Inside the dry, closed base of a welding robot, six cables of 6 to 14 mm run level toward the centre and then turn up through the first joint, which twists them 165° each way; this part holds the rubber grip that stops the twist from reaching the plugs. Measured from the joint's vertical axis and the flat underside of the base's deck, the grip needs a 54 mm round hole, square to the cables, 106 mm behind the axis and 56 mm below the deck, and the deck offers a milled pad from 63.5 to 112 mm behind the axis and 41 mm to either side, with two M4 threads 76 mm behind the axis and 22 mm to either side. In line with the hole, 59 mm behind the axis, the 18 mm head of an M12 screw stands below the deck and covers the pad's front edge as far as 68 mm from the axis. The base stands on a plate 114 mm below the deck, and 500 are needed a year.

The job is to hold one hole steady at a distance below a flat pad, and the only forces are the cables' twist and pull. An angle of 3 mm S235, laser-cut and bent once, does that without tooling of its own.

The upright is 70 mm wide and ends in a half round about the grip, which leaves 8 mm of steel round the 54 mm hole. Its lowest point is 91 mm below the deck, 23 mm clear of the floor plate. The top of the hole lies 23 mm below the end of the bend, so bending does not pull it oval.

The fixing leg points toward the joint and ends 69.5 mm from the axis, on the milled pad and 1.5 mm short of the M12 screw's head. Two 4.5 mm holes take the M4 screws. The inside radius is 3 mm, equal to the thickness. The bent bracket is tumbled so that no edge cuts a cable, then zinc-plated.

The part in build123d (millimetres):

```python
"""Harness bracket. Hangs under the deck, on z = 0, and holds the harness's grip well ahead of its bend into axis 1."""

from build123d import *

def grid(us, vs, at=(0, 0)):
    return [(at[0] + u, at[1] + v) for u in us for v in vs]


PLATE = 3
CLEAR = {3: 3.4, 4: 4.5, 5: 5.5, 6: 6.6, 8: 9, 10: 11, 12: 13.5, 14: 15.5}
DECK = (114, 135)  # underside and reducer seat
HARNESS_X, HARNESS_Z, HARNESS_HOLE, HARNESS_HALF, HARNESS_SCREWS = -106, 58, 54, 35, grid((-76,), (-22, 22))  # the bracket that grips the harness in the base
HARNESS_FRONT, HARNESS_BEND = -69.5, 3


def level(axis, a):
    return {"X": Plane.YZ.offset(a), "Y": Plane.XZ.offset(-a), "Z": Plane.XY.offset(a)}[axis]


def polygon(points):
    return Face(Wire.make_polygon([Vector(p) for p in points]))


t, r, half, drop = PLATE, HARNESS_BEND, HARNESS_HALF, HARNESS_Z - DECK[0]
bend = HARNESS_X + t + r
with BuildPart() as bracket:
    with BuildSketch():
        with Locations(((bend + HARNESS_FRONT) / 2, 0)):
            Rectangle(HARNESS_FRONT - bend, 2 * half)
        with Locations(*HARNESS_SCREWS):
            Circle(CLEAR[4] / 2, mode=Mode.SUBTRACT)
    extrude(amount=-t)
    revolve(polygon([(bend, -half, 0), (bend, half, 0), (bend, half, -t), (bend, -half, -t)]), Axis((bend, 0, -t - r), (0, -1, 0)), 90)
    with BuildSketch(level("X", HARNESS_X)):
        with Locations((0, (drop - t - r) / 2)):
            Rectangle(2 * half, -drop - t - r)
        with Locations((0, drop)):
            Circle(half)
            Circle(HARNESS_HOLE / 2, mode=Mode.SUBTRACT)
    extrude(amount=t)

result = bracket.part
```
